A bit chuck has a locking collar that a coil spring pushes forward. The spring needs something to push against on the bit holder, and that is this part.

- Holder: ground seat 7.62 across and 6 long, in front of a shoulder 9 across (datum)
- Collar's face for the spring: 9.5 ahead of the datum, 7.2 when pulled back; behind it a lip 7.5 across and 1.2 long reaches into the spring
- Spring: 9 outside, 0.6 wire, free length 9, about 1 N/mm, 2.4 when solid
- Collar force wanted: 3 to 4 N at rest, no more than 6 N pulled back
- Nothing may stand out beyond 10 across, as the chuck reaches between components
- It turns with the holder at 1,100 rpm and must not rattle
- 300 a year

The length of this ring sets the collar's force. With 4 mm, 5.5 is left for the spring, which is squeezed by 3.5 and pushes with about 3.5 N. Pulled back, the spring is 3.2 long and gives just under 6 N, still 0.8 from solid.

The outside is 9, the same as spring and shoulder, so the chuck stays smooth. Between its broken edges the ring has a flat from 7.9 to 8.7 across, which supports the middle of the wire, at 8.4. The bore is 7.6 on a 7.62 seat, a press fit. The spring pushes the ring against the shoulder anyway; the press only keeps it from turning or rattling.

I turn it from 303 stainless and ream the bore for its fit. Edges are broken by 0.15 only, because the wall is just 0.7 and a larger chamfer would take away the face that the spring sits on.

The model, in build123d:

```python
"""Seat ring. z runs rearward from its front face, which takes the spring; the holder's shoulder, the datum, is at z = 4."""

from types import SimpleNamespace
from typing import NamedTuple
from build123d import *

class Step(NamedTuple):
    """One length of a turned outline: a plain or drilled round, cone, thread or groove."""
    kind: str
    d: float
    length: float
    d_end: float
    pitch: float = 0
    start: float = 0

    @property
    def end(self):
        return self.start + self.length

    @property
    def middle(self):
        return self.start + self.length / 2


def plain(d, length):
    return Step("plain", d, length, d)


def steps(start=0, **named):
    """Named steps, laid end to end from the front."""
    for name, step in named.items():
        named[name], start = step._replace(start=start), start + step.length
    return SimpleNamespace(**named)


EDGE = 0.3  # lead-in and edge break
FINE_EDGE = 0.15
SEAT_RING, SEAT_RING_BORE = steps(ring=plain(9, 4)), steps(bore=plain(7.6, 4))


def outline(named, edge=EDGE, inside=False, open_ends=(True, True)):
    """Radius and z along the steps. Outside corners are chamfered, except beside grooves; threads get a full lead-in."""
    row, way, points = list(vars(named).values()), -1 if inside else 1, []

    def corner(step, other, d, other_d, is_open):
        if step.kind in ("cone", "groove", "drilled") or step.kind == "thread" and inside:
            return 0
        size = min(0.65 * step.pitch or edge, step.length / 3)
        if other is None:
            return size * is_open
        drop = way * (d - other_d) / 2
        return min(size, drop if step.pitch else drop / 2) if other.kind != "groove" and drop > 0.15 else 0

    for before, step, after in zip([None, *row], row, [*row[1:], None]):
        first = corner(step, before, step.d, before and before.d_end, open_ends[0])
        last = corner(step, after, step.d_end, after and after.d, open_ends[1])
        for r, z in ((step.d / 2 - way * first, step.start), (step.d / 2, step.start + first),
                     (step.d_end / 2, step.end - last), (step.d_end / 2 - way * last, step.end)):
            if not points or abs(points[-1][0] - r) + abs(points[-1][1] - z) > 1e-6:
                points.append((r, z))
    return points


def half_section(points):
    with BuildSketch(Plane.XZ) as section:
        with BuildLine():
            Polyline((0, points[0][1]), *points, (0, points[-1][1]), close=True)
        make_face()
    return section.sketch


def shaft(named, edge=EDGE):
    return half_section(outline(named, edge))


def bore(named, edge=EDGE, open_ends=(True, True)):
    return half_section(outline(named, edge, True, open_ends))


with BuildPart() as ring:
    revolve(shaft(SEAT_RING, FINE_EDGE), Axis.Z)
    revolve(bore(SEAT_RING_BORE, FINE_EDGE), Axis.Z, mode=Mode.SUBTRACT)

result = ring.part
```
